- Closes the wiring room of a guard switch; a fitter opens it with a screwdriver. 240 V inside.
- Datum: x from the body's front face, z up from its flat top, y from the middle. The body is 25 mm wide.
- Mouth: x = 20.1 to 73.2, 20 mm wide. Wires need 8.5 mm above a floor at z = -6.2.
- Sponge gasket, 2 mm wide and 3 mm high, centred 0.6 mm outside the mouth's edge; squeeze 25 to 40 %.
- M3 x 6 pan head screw at x = 14.6, into an insert flush with the top.
- M4 frame screws with 8 mm heads at y = ±9, in slots along x that let them sit anywhere from x = 11 to 14.
- Hinge sockets: 2.4 mm bore, x = 78.5, z = -3, |y| = 8.4 to 10.1. Their rear mouths are 1.6 mm high, with a springy lower lip. Outside them the body slopes away from x = 74.5, z = 0 to x = 79, z = -6.
- Label on top: 27 x 19.6 x 0.2 mm.
- IP67, -25 to +80 °C, washing with detergent.
- 30,000 a year.

One screw and a hinge must seal a mouth of 53.1 x 20 mm over live terminals. I mould the cover in glass-filled, flame-retardant PBT, which insulates, so it needs no earth.

The top is 2 mm thick, 1.8 mm under the label, over a hollow 2.5 mm deep. With the 6.2 mm below, the wires get 8.7 mm. The gasket's groove is 1.9 mm deep. The cover lands on the body, so the sponge is squeezed from 3 to 1.9 mm (37 %) however hard the screw is driven.

At the front the cover narrows to a nose, from 11.4 to 6.2 mm, and the wide part behind it, which starts at x = 17.5, has a round bay for each 8 mm screw head. At the rear of the slots, x = 14, the heads reach x = 18: a straight front would stand 0.5 mm in their way, a nose 12.6 mm wide at its root 0.2 mm, and the cover couldn't close on its gasket. The bays are 8.4 mm round about that place, so nose and bays clear the heads by 0.2 mm there, and by more with the screws further forward. Between each bay and the gasket's groove the wall thins to 0.3 mm at one spot. It only shields the edge of the sponge, which seals between the groove's roof and the body. A counterbore leaves 2.7 mm under the M3 head and 3.3 mm of screw for the insert.

The hinge pegs are 2.2 mm round with flats 1.8 mm apart, set at 60°. With the cover 60° open they push the lip down 0.2 mm and snap in. Closed, they stand 2.2 mm high behind a 1.6 mm mouth. The label lies in a 0.2 mm recess, with five low ribs behind it.

The part in FreeCAD (millimetres):

```python
"""Cover. z = 0 is the face that lies on the body."""

import math

import FreeCAD as App
import Part
from FreeCAD import Vector

DRAFT = 0.6
SIDES = (-1, 1)
LENGTH = 79
WIDTH = 25
HEIGHT = 25
ROOM_X0, ROOM_X1, ROOM_W, ROOM_R = 20.1, 73.2, 20, 1.7
COVER_H, COVER_WALL, COVER_X0, COVER_X1, COVER_BEVEL = 4.5, 2, 17.5, 76, 1.5
REAR_BEVEL_L, REAR_BEVEL_H = 1.5, 0.8
NOSE_X, NOSE_W0, NOSE_W1 = 9.7, 6.2, 11.4
BAY_X, BAY_Y, BAY_D = 14, 9, 8.4  # for the heads of the frame screws, at the rear of their slots
COVER_SCREW_X, COVER_SEAT = 14.6, 2.7
LUG_X = 72.5
LUG_T = 2.2
LUG_R = 1.3
LUG_BEVEL = 2.5
LUG_CUT_X = 74.5
HINGE_X = 78.5
HINGE_Z = 22
COVER_OFF = 60
PEG_D = 2.2
PEG_FLATS = 1.8
PEG_L = 1.7
RIB_X, RIB_L, RIB_W, RIB_H, RIB_PITCH, RIBS = 69.1, 6.8, 1.9, 0.3, 3.85, 5
LABEL_X, LABEL_L, LABEL_W, LABEL_T = 48.3, 27, 19.6, 0.2
GASKET_OUT = 0.6
GROOVE_W = 2.1
GROOVE_H = 1.9


def span(x0, x1, width, y=0):
    """The corners of a rectangle from x0 to x1, centred on y."""
    return [(x0, y - width / 2), (x1, y - width / 2), (x1, y + width / 2), (x0, y + width / 2)]


def mirrored(half):
    """The corners of an outline that is symmetric about the x axis, anticlockwise."""
    return [(x, -y) for x, y in half] + half[::-1]


def outline(corners, z=0, radius=0, inset=0):
    """A closed wire through anticlockwise corners, rounded, then moved inwards by inset."""
    points = [Vector(x, y, z) for x, y in corners]
    sharp, bends = [], []
    for i, point in enumerate(points):
        u = (point - points[i - 1]).normalize()
        v = (points[(i + 1) % len(points)] - point).normalize()
        corner = point + Vector(-u.y - v.y, u.x + v.x, 0) * (inset / (1 + u.dot(v)))
        sharp.append(corner)
        half_turn = u.getAngle(v) / 2
        r = radius - math.copysign(inset, u.cross(v).z)
        t = r * math.tan(half_turn)
        middle = corner + (v - u).normalize() * (r / math.cos(half_turn) - r)
        bends.append((corner - u * t, middle, corner + v * t))
    if not radius:
        return Part.makePolygon(sharp + sharp[:1])
    edges = []
    for i, bend in enumerate(bends):
        edges.append(Part.Arc(*bend).toShape())
        edges.append(Part.LineSegment(bend[2], bends[(i + 1) % len(bends)][0]).toShape())
    return Part.Wire(edges)


def tapered(corners, height, taper, z=0, radius=0):
    """A solid on this outline that narrows by the taper angle away from z."""
    inset = abs(height) * math.tan(math.radians(taper))
    return Part.makeLoft([outline(corners, z, radius), outline(corners, z + height, radius, inset)], True, True)


def rim_loop(width):
    """A band of this width round the mouth of the contact room."""
    outer, inner = [
        Part.Face(outline(span(ROOM_X0 - out, ROOM_X1 + out, ROOM_W + 2 * out), radius=ROOM_R + out))
        for out in (GASKET_OUT + width / 2, GASKET_OUT - width / 2)
    ]
    return outer.cut(inner)


pivot, back = HINGE_Z - HEIGHT, HINGE_X + LUG_R
nose = [
    Vector(HINGE_X + LUG_R * math.cos(math.radians(a)), 0, pivot + LUG_R * math.sin(math.radians(a)))
    for a in (215, 287.5, 360)
]
profile = Part.makePolygon([
    nose[2],
    Vector(back - 0.1, 0, COVER_H - LUG_BEVEL),
    Vector(back - LUG_BEVEL, 0, COVER_H),
    Vector(LUG_X, 0, COVER_H),
    Vector(LUG_X - COVER_BEVEL, 0, COVER_H - COVER_WALL),
    Vector(LUG_X, 0, 0),
    Vector(LUG_CUT_X + 0.9, 0, 0),
    nose[0],
])
lug = Part.Face(Part.Wire([Part.Arc(*nose).toShape()] + profile.Edges)).extrude(Vector(0, WIDTH, 0))
lug_plan = span(LUG_X - 5, back + 5, LUG_T, (WIDTH - LUG_T) / 2)
upper, lower = [tapered(lug_plan, h, DRAFT, pivot) for h in (2 * COVER_H, -2 * COVER_H)]
lug = lug.common(upper.fuse(lower)).removeSplitter()
lug = lug.makeFillet(0.4, [e for e in lug.Edges if e.CenterOfMass.z > COVER_H - COVER_BEVEL])

plan = mirrored([(NOSE_X, NOSE_W0 / 2), (COVER_X0, NOSE_W1 / 2), (COVER_X0, WIDTH / 2), (COVER_X1, WIDTH / 2)])
cover = tapered(plan, COVER_H, 2, radius=1)
cover = cover.makeFillet(0.6, [e for e in cover.Edges if e.CenterOfMass.z > COVER_H - 0.01])
for s in SIDES:
    bevel = Part.makePolygon([
        Vector(0, s * WIDTH / 2 + y, COVER_H + z)
        for y, z in ((COVER_BEVEL, 0), (0, COVER_BEVEL), (-COVER_BEVEL, 0), (0, -COVER_BEVEL), (COVER_BEVEL, 0))
    ])
    cover = cover.cut(Part.Face(bevel).extrude(Vector(LENGTH, 0, 0)))
    cover = cover.cut(Part.makeCylinder(BAY_D / 2, COVER_H + 2, Vector(BAY_X, s * BAY_Y, -1)))
rear_bevel = Part.makePolygon([
    Vector(COVER_X1 + x, -WIDTH / 2, COVER_H + z)
    for x, z in ((0, 0), (-REAR_BEVEL_L, 0), (0, -REAR_BEVEL_H), (0, 0))
])
cover = cover.cut(Part.Face(rear_bevel).extrude(Vector(0, WIDTH, 0)))

# flatted pegs: they snap into the sockets only with the cover part open
peg_y, peg_l = (WIDTH - LUG_T) / 2 - PEG_L - LUG_T / 2, PEG_L + LUG_T / 2
peg = Part.makeCylinder(PEG_D / 2, peg_l, Vector(HINGE_X, peg_y, pivot), Vector(0, 1, 0))
flats = Part.makeBox(2 * PEG_D, peg_l, PEG_FLATS, Vector(HINGE_X - PEG_D, peg_y, pivot - PEG_FLATS / 2))
flats.rotate(Vector(HINGE_X, 0, pivot), Vector(0, -1, 0), COVER_OFF)
hinge = lug.fuse(peg.common(flats))
cover = cover.multiFuse([hinge, hinge.mirror(Vector(0, 0, 0), Vector(0, 1, 0))]).removeSplitter()

# hollow and gasket groove
hollow = tapered(span(ROOM_X0 + 1.3, ROOM_X1 - 1.3, ROOM_W - 2.6), COVER_H - COVER_WALL, 2, radius=1)
hollow = hollow.makeFillet(0.6, [e for e in hollow.Edges if e.CenterOfMass.z > COVER_H - COVER_WALL - 0.01])
cover = cover.cut(hollow)
cover = cover.cut(rim_loop(GROOVE_W).extrude(Vector(0, 0, GROOVE_H)))

ribs = [
    tapered(span(RIB_X - RIB_L / 2, RIB_X + RIB_L / 2, RIB_W, (i - (RIBS - 1) / 2) * RIB_PITCH), RIB_H, 20, COVER_H)
    for i in range(RIBS)
]
cover = cover.multiFuse(ribs).removeSplitter()

label_l = LABEL_L + 0.4
label = outline(span(LABEL_X - label_l / 2, LABEL_X + label_l / 2, LABEL_W + 0.4), COVER_H, 1.2)
cover = cover.cut(Part.Face(label).extrude(Vector(0, 0, -LABEL_T)))

cover = cover.cut(Part.makeCylinder(1.7, COVER_H + 1, Vector(COVER_SCREW_X, 0, -1)))
cover = cover.cut(Part.makeCylinder(3.1, COVER_H - COVER_SEAT, Vector(COVER_SCREW_X, 0, COVER_SEAT)))

result = cover.removeSplitter()
Part.show(result)
```
